- Carries one pole of a C19 outlet from a push-on wire receptacle to the plug's blade. Twelve per unit, 48,000 a year.
- Datum: the blade's centre line; depth from the outlet's face; x along the blade's width, y across its thickness.
- Blade: 2 mm thick, enters through a slot 7.4 x 2.5.
- Chamber: x -3.8 to 5.2, y ±2.95, down to 24.5 deep. A support at 23 takes the push of the plug.
- Behind the chamber the part leaves through a slot 13.7 x 1.1, centred on x 0, y -2.4, in a 2 mm plate.
- Receptacle: for a 6.3 x 0.8 tab to IEC 61210, pushed on from the rear.
- Current: up to 20 A, since the same tab also feeds the next outlet.
- A 12 mm finger at the face must not touch it. Air to 45 °C, 240 V.

The standard tab is 0.8 mm thick, so the whole contact is one stamping of 0.8 mm hard brass, tinned, without a joint in the current path. A progressive die suits 48,000 a year.

Two leaves, 5 mm wide, stand on a web folded into a U, whose edge rests on the support. They close to a gap of 1.4 mm, so the blade bends each by 0.3 mm. Over about 11.5 mm of free length that gives some 14 N and a strain of 1.5 x 0.8 x 0.3 / 11.5² = 0.27%. The tips flare to lead the blade in and lie 5.7 mm deep. Bends have an inside radius of 1.6 mm, twice the thickness.

Behind, a strip 13.4 mm wide fills the slot and narrows to the tab. At 20 A the tab carries 4 A/mm², and 5.4 across its locating hole.

The part in OpenSCAD (millimetres):

```openscad
// Contact. z points out of the outlet and is 0 at 2 mm behind its face, so the support at 23 deep is at z = -21.

$fn = 96;
eps = 0.01;

CAP_PAD = 1.5;
BACK = -22.5;
LEAF_T = 0.8;
LEAF_R = 1.6;
LEAF_W = 5;
LEAF_Y = 2.4;
WEB_L = 4;
LEAF = [[BACK + CAP_PAD, LEAF_Y], [-16, LEAF_Y], [-5.5, 1.03], [-3.9, 1.75]]; // a gap of 1.4 for the plug's 2 mm blade
BAR_Z = [BACK - 12, BACK];
BAR_END = 6.7;
// IEC 61210 tab 6.3 x 0.8
SPADE_W = 6.3;
SPADE_END = BAR_Z[0] - 8.5;
SPADE_LEAD = 1;
SPADE_HOLE = 1.7;
SPADE_HOLE_Z = BAR_Z[0] - 4;

WEB_X = LEAF_W / 2 + LEAF_R + LEAF_T / 2;
WEB_LINE = [[0, -LEAF_Y], [WEB_X, -LEAF_Y], [WEB_X, LEAF_Y], [0, LEAF_Y]];

function way(angle) = [cos(angle), sin(angle)];
function normal(angle) = [-sin(angle), cos(angle)];

// The section of a bent sheet, from its middle line.
module folded(points, thickness, radius) {
    last = len(points) - 1;
    angles = [for (i = [0:last - 1]) let (d = points[i + 1] - points[i]) atan2(d.y, d.x)];
    bend = radius + thickness / 2;

    // points of the middle line with their normals
    middle = [
        [points[0], normal(angles[0])],
        for (i = [1:last - 1])
            let (
                before = angles[i - 1],
                turn = angles[i] - before,
                side = sign(turn),
                setback = bend * tan(abs(turn) / 2),
                centre = points[i] - way(before) * setback + normal(before) * side * bend,
                steps = ceil($fn * abs(turn) / 360)
            )
            for (j = [0:steps])
                let (n = normal(before + turn * j / steps))
                [centre - n * side * bend, n],
        [points[last], normal(angles[last - 1])]
    ];

    left = [for (m = middle) m[0] + m[1] * thickness / 2];
    right = [for (i = [len(middle) - 1:-1:0]) middle[i][0] - middle[i][1] * thickness / 2];
    polygon(concat(left, right));
}

module contact() {
    translate([0, 0, LEAF[0][0]])
        linear_extrude(WEB_L)
            folded(WEB_LINE, LEAF_T, LEAF_R);

    for (leaf = [
        [for (p = LEAF) [p[1], p[0]]],
        [[-LEAF_Y, BACK - eps], for (i = [1:len(LEAF) - 1]) [-LEAF[i][1], LEAF[i][0]]]
    ])
        rotate([90, 0, 90])
            linear_extrude(LEAF_W, center = true)
                folded(leaf, LEAF_T, LEAF_R);
}

module spade() {
    difference() {
        polygon([
            [-SPADE_W / 2 + SPADE_LEAD, SPADE_END],
            [SPADE_W / 2 - SPADE_LEAD, SPADE_END],
            [SPADE_W / 2, SPADE_END + SPADE_LEAD],
            [SPADE_W / 2, BAR_Z[0] + eps],
            [-SPADE_W / 2, BAR_Z[0] + eps],
            [-SPADE_W / 2, SPADE_END + SPADE_LEAD]
        ]);
        translate([0, SPADE_HOLE_Z])
            circle(d = SPADE_HOLE);
    }
}

module bar() {
    translate([0, -LEAF_Y, 0])
        rotate([90, 0, 0])
            linear_extrude(LEAF_T, center = true) {
                translate([-BAR_END, BAR_Z[0]])
                    square([2 * BAR_END, BAR_Z[1] - BAR_Z[0]]);
                spade();
            }
}

union() {
    bar();
    contact();
}
```
